Holds motor, rear bearing and brake inside a robot joint. All sizes run back from the housing's ledge face.
- Housing: mouth 169.5 in front of the ledge, bore 130, 16 deep, inside 186 behind it. Sixteen M8 screws on a 150 circle clamp the part against the ledge.
- Gear shield: its back is 4 in front of the ledge, with a spigot 122 across and 2 long. Stator and gear must share one axis.
- Stator: 115 across, from 6 to 56, windings 6.5 longer each end; 23 N m peak.
- Rotor bearing: 42 outside, 7 wide, from 64.5.
- Brake: 92 across, 69.5 to 87.5, four M4 on an 80 circle. It centres on the bearing.
- A heat plate lies at 98.2 and brings 27 W from the drive board. Its six M3 screws stand on a 115 circle, the first at 2 degrees.
- Three 4 mm motor leads at 133, 141 and 149 degrees, the stator's thermistor pair, a brake lead at 292 and an encoder lead at 26 must get out. Angles run from the housing's side boss, anticlockwise as seen from behind.
- The motor's encoder ring has an M3 set screw at 90.25, which a key must reach from outside the case.
- 400 a year.

Alignment decides the process. Shield pilot, stator bore and bearing seat are all turned in one chucking, from 6061, which also carries heat.

A flange 169 across and 4 thick fills the gap between shield and ledge, so the gear's own screws clamp the case. The stator is bonded into 115.06. At 23 N m the bond sees about 0.02 MPa.

Behind it a 6 mm wall holds the bearing, which stands 2 mm out so that the brake can centre on it. The wall has the four M4 threads and, on a 98.5 circle, four 5 mm holes: one for each motor lead and one at 157 degrees for the thermistor pair. The pair needs its own, as beside a 4 mm lead a 5 mm hole leaves only 1 mm. Behind the wall it leans 7 mm over to the motor leads and passes the heat plate in their slot.

A skirt 7 thick runs round the brake to the heat plate, which six M3 screws hold. Along 50 mm of the 4 mm shell, 27 W drops only about 5 K. Two slots, 8 wide and 18 deep, let out the brake and encoder leads. Through the encoder lead's slot a key also reaches the encoder ring's set screw.

CAD program (build123d, mm):

```python
"""Large motor case. z = 0 is the housing's open face and z runs back toward the cap; the ledge's face lies at z = 89."""

from math import hypot
from typing import NamedTuple
from build123d import *

PITCH = {3: 0.5, 4: 0.7, 5: 0.8, 6: 1, 8: 1.25, 10: 1.5, 12: 1.75, 14: 2, 16: 1.5, 18: 1, 22: 1.5}
CLEAR = {3: 3.4, 4: 4.5, 5: 5.5, 6: 6.6, 8: 9, 10: 11, 12: 13.5, 14: 15.5}  # ISO 273 medium
SLIP = 0.04
SPIGOT = 0.12
BOND = 0.06
LEAD = 0.5  # lead-in chamfer


class Shell(NamedTuple):
    """A T-shaped housing: z runs from its open face to the cap, the side boss points along +x."""
    d: float
    wall: float
    length: float  # with the cap
    mouth: float
    ledge: float  # thickness of the ring that carries the reducer
    boss_z: float
    blend: float
    seam_z: float  # the cap's seam on the axis
    cap_wall: float
    cap_round: float
    cap_screw: int
    lug_inset: float
    groove: float  # width of the cap's grooves
    stock: float  # machining stock of the casting


class Boss(NamedTuple):
    """A socket with a ring of radial screws under a rubber band."""
    d: float
    reach: float  # from the housing's axis
    bore: float
    band: float
    band_t: float
    screw: int
    screw_l: float
    count: int


class Reducer(NamedTuple):
    """Hollow high-torque strain wave gear; its screws are class 12.9. Sizes 40 (cup) and 20 (hat) are units with a case and a crossed roller bearing of their own.
    Size 50 is a bare cup set: d is its circular spline, while body and output are the shield and the hub that the joint gives it."""
    size: int
    ratio: int
    d: float
    flange_t: float
    pcd: float
    count: int
    screw: int
    screw_l: float
    body: float
    depth: float
    out_z: float
    out_d: float
    out_pcd: float
    out_screw: int
    out_count: int
    in_d: float
    in_l: float
    in_pcd: float
    in_screw: int
    bore: float


class Motor(NamedTuple):
    d: float
    stack: float
    overhang: float
    gap_d: float
    bore: float
    rim: float
    lead: float  # diameter of one phase lead


class Brake(NamedTuple):
    d: float
    t: float
    pcd: float
    screw: int


class Seal(NamedTuple):
    """A slim rotary lip seal; the one in the joint's mouth runs on the hard anodised output flange."""
    bore: float
    d: float
    width: float


class Plug(NamedTuple):
    """A keyed socket that hangs over an edge by its ear, with the angled plug of the next link in it."""
    length: float
    width: float
    sunk: float  # under the ear's seat
    proud: float  # over it
    grip_d: float  # the plug's cord grip
    grip_l: float


class Sink(NamedTuple):
    """The board's way to the motor case for its heat: a soft pad on a plate."""
    plate_t: float
    screws: int
    screw_l: float
    pad_t: float
    pad_set: float


class Core(NamedTuple):
    """The hollow middle of a joint and the electronics behind it."""
    journal: float
    bearing_d: float
    rear_wall: float
    shaft_bore: float
    flats: int  # on the shaft, which drive the brake's hub
    tube: float
    tube_bore: float
    tube_bearing_d: float
    ring_d: float
    skirt_d: float  # the motor case round the stator and the brake
    board_d: float
    board_pcd: float
    terminal: float  # hole under a screw terminal
    power: float  # diameter of a 48 V core that lies still
    flex: float  # of one that twists; two share each pole
    bus: float
    lead_at: float  # angles at which the phase leads rise past the board, and land on it
    motor_at: float
    plug: Plug
    sink: Sink

    bundle = property(lambda k: k.bus + 2 * k.flex)
    guide_d = property(lambda k: k.tube_bore + 4)
    plate_pcd = property(lambda k: k.skirt_d - SKIRT_WALL - 1)


class Size(NamedTuple):
    shell: Shell
    boss: Boss
    gear: Reducer
    motor: Motor
    brake: Brake
    core: Core
    seal: Seal
    front: float  # the face of the joint's mouth
    face_z: float  # the reducer's output face
    lip: float  # the output flange in front of the housing
    web: float
    case_wall: float

    seat_z = property(lambda s: s.face_z + s.gear.out_z)
    ledge_z = property(lambda s: s.seat_z + s.case_wall)
    body_end = property(lambda s: s.seat_z + s.gear.depth)
    input_end = property(lambda s: s.body_end + s.gear.in_l)
    stack_z = property(lambda s: s.input_end + 1)
    stack_end = property(lambda s: s.stack_z + s.motor.stack)
    wall_z = property(lambda s: s.stack_end + s.motor.overhang + 1)
    bearing_z = property(lambda s: s.wall_z + 1)
    hub_z = property(lambda s: s.bearing_z + BEARING_W + 1)
    brake_z = property(lambda s: s.wall_z + s.core.rear_wall)
    brake_end = property(lambda s: s.brake_z + s.brake.t)
    board_z = property(lambda s: s.brake_end + READER_H)
    board_top = property(lambda s: s.board_z + BOARD_T)
    skirt_end = property(lambda s: s.board_z - s.core.sink.pad_set - s.core.sink.plate_t)
    case_d = property(lambda s: s.gear.body + 2 * s.case_wall)
    lead_r = property(lambda s: (s.brake.d + s.motor.lead) / 2 + 1.25)
    exit_z = property(lambda s: s.face_z - s.web - (ELBOW_NOSE if s is MEDIUM else 0))  # where the leads leave the output flange
    pad_x = property(lambda s: s.shell.d / 2 - s.shell.wall + s.shell.stock + 3)  # the ledge's flat side in the boss
    offset = property(lambda s: s.boss.reach + s.lip + s.shell.boss_z)  # from axis to boss axis of the next joint


BIG_CORE = Core(30, 42, 6, 26, 4, 25, 20, 32, 52, 123, 104, 66, 4.3, 5.4, 3.4, 3.6, 141, 179, Plug(30, 22, 25, 11, 13, 10), Sink(4, 6, 10, 1, 0.8))
LARGE = Size(Shell(198, 6, 216, 170, 16, 76, 5, 158, 3, 10, 4, 7.5, 5, 2.5), Boss(150, 121, 136, 17, 2, 6, 16, 12),
             Reducer(50, 120, 170, 25, 150, 16, 8, 45, 122, 2, 79, 120, 96, 8, 16, 50, 7, 41, 4, 32),
             Motor(115, 50, 6.5, 87, 72, 2.8, 4), Brake(92, 18, 80, 4), BIG_CORE, Seal(150, 158, 4), -7, 6, 11, 14, 4)
MEDIUM = Size(Shell(178, 6, 162, 164, 14, 69, 6, 130, 3, 8, 4, 7.5, 5, 2.5), Boss(136, 112, 122, 16, 2, 5, 16, 12),
              Reducer(40, 120, 160, 14, 148, 12, 6, 30, 127, 27, 32, 104, 72, 6, 12, 64, 7, 55, 4, 32),
              Motor(115, 25, 6.5, 87, 72, 2.8, 3.4), Brake(92, 14, 80, 4), BIG_CORE, Seal(158, 166, 4), 0, 5, 1, 6, 4)
BEARING_W = 7
READER_H = 15.5
BOARD_T = 1.6
SKIRT_WALL = 7
LEAD_SLOT = (8, 18)
PLATE_SCREW_AT = 2
BRAKE_LEAD_ANGLE, ENCODER_LEAD_ANGLE, PHASE_SPREAD = 292, 26, 8  # where leads rise past the board
ELBOW_NOSE = 6
DOWN = (Align.CENTER, Align.CENTER, Align.MAX)
CUT = Mode.SUBTRACT
FLIP = Rot(180, 0, 0)


class Holes(NamedTuple):
    """Like holes. Each place lies in the hole's mouth, with its z out of the metal."""
    at: list
    d: float
    depth: float
    thread: float = 0  # tapped length; d is then the thread's
    counter: tuple = ()  # diameter and depth of a counterbore
    sink: float = 0  # diameter of a 90 degree countersink
    reamed: bool = False
    through: bool = True


def tapped(at, d, length, through=False):
    return Holes(at, d, length if through else length + 3 * PITCH[d], length, through=through)


def circle_of(pcd, count, z=0, start=0, down=False):
    return [Rot(0, 0, start + 360 * k / count) * Pos(pcd / 2, 0, z) * (FLIP if down else Pos()) for k in range(count)]


def hole_profile(h):
    if h.thread and not h.through:
        return [(0, 0), (h.d, 0), (h.d, -h.thread), (h.d - PITCH[h.d], -h.thread), (h.d - PITCH[h.d], -h.depth), (0, -h.depth)]
    mouth = [(h.counter[0], 0), (h.counter[0], -h.counter[1]), (h.d, -h.counter[1])] if h.counter else [(h.sink + 1, 0.5), (h.d, (h.d - h.sink) / 2)] if h.sink else [(h.d, 0)]
    return [(0, mouth[0][1]), *mouth, (h.d, -h.depth), (0, -h.depth)]


def drill(*patterns):
    """Cuts patterns of holes into the part that is being built."""
    for h in patterns:
        tool = turned(hole_profile(h))
        with Locations(*h.at):
            add(tool, mode=CUT)


def half_section(profile):
    """The sketch of a turned piece from (diameter, z) or (diameter, z, chamfer) corners."""
    with BuildSketch(Plane.XZ) as sketch:
        Polygon(*[(d / 2, z) for d, z in chamfered(profile)], align=None)
    return sketch.sketch


def chamfered(profile):
    points = []
    for before, here, after in zip(profile[-1:] + profile[:-1], profile, profile[1:] + profile[:1]):
        for other in (before, after) if len(here) > 2 else ():
            share = here[2] / hypot((other[0] - here[0]) / 2, other[1] - here[1])
            points.append((here[0] + share * (other[0] - here[0]), here[1] + share * (other[1] - here[1])))
        points += [here] if len(here) == 2 else []
    return points


def turned(profile, *patterns):
    with BuildPart() as piece:
        revolve(half_section(profile), Axis.Z)
        drill(*patterns)
    return piece.part


def gear_screws(s, z, down=True):
    return circle_of(s.gear.pcd, s.gear.count, z, 180 / s.gear.count, down)


def case_profile(s):
    """Behind the stator a wall carries the bearing and the brake, and a skirt round the brake carries the heat plate."""
    g, m, k = s.gear, s.motor, s.core
    step, room = s.body_end + 1, k.skirt_d - 2 * SKIRT_WALL
    neck = max(step + s.case_wall, s.ledge_z + s.shell.ledge)
    waist = [(s.case_d - SPIGOT, neck), (k.skirt_d, neck + (s.case_d - k.skirt_d) / 2)] if k.skirt_d < s.case_d else []
    pilot = [(m.d + BOND, step, LEAD), (g.body + SLIP, step)] if m.d < g.body else []
    stator, seat, rim = m.d + (BOND if pilot else SLIP), k.bearing_d + SLIP / 2, min(g.d, s.shell.mouth - 1)
    return [(g.body + SLIP, s.seat_z, LEAD), (rim, s.seat_z), (rim, s.ledge_z), (s.case_d - SPIGOT, s.ledge_z), *waist,
            (k.skirt_d - SPIGOT * (not waist), s.skirt_end, LEAD), (room, s.skirt_end), (room, s.brake_z), (seat, s.brake_z),
            (seat, s.wall_z, LEAD), (m.d - 2 * m.rim + 1, s.wall_z), (m.d - 2 * m.rim + 1, s.stack_end), (stator, s.stack_end), *pilot]


def lead_angles(k):
    """The three phase leads, and after them the thermistor's pair."""
    return [k.lead_at + PHASE_SPREAD * i for i in (-1, 0, 1, 2)]


def case_holes(s):
    g, k = s.gear, s.core
    return [Holes(gear_screws(s, s.seat_z), CLEAR[g.screw], s.case_wall),
            tapped(circle_of(k.plate_pcd, k.sink.screws, s.skirt_end, PLATE_SCREW_AT), 3, 7),
            tapped(circle_of(s.brake.pcd, 4, s.brake_z), s.brake.screw, k.rear_wall, through=True),
            Holes([Rot(0, 0, a) * Pos(s.lead_r, 0, s.brake_z) for a in lead_angles(k)], s.motor.lead + 1, k.rear_wall)]


s = LARGE

with BuildPart() as piece:
    add(turned(case_profile(s), *case_holes(s)))
    with Locations(*[Rot(0, 0, a) * Pos(s.core.skirt_d / 2, 0, s.skirt_end) for a in (BRAKE_LEAD_ANGLE, ENCODER_LEAD_ANGLE)]):
        Box(3 * SKIRT_WALL, *LEAD_SLOT, align=DOWN, mode=CUT)

result = piece.part
```
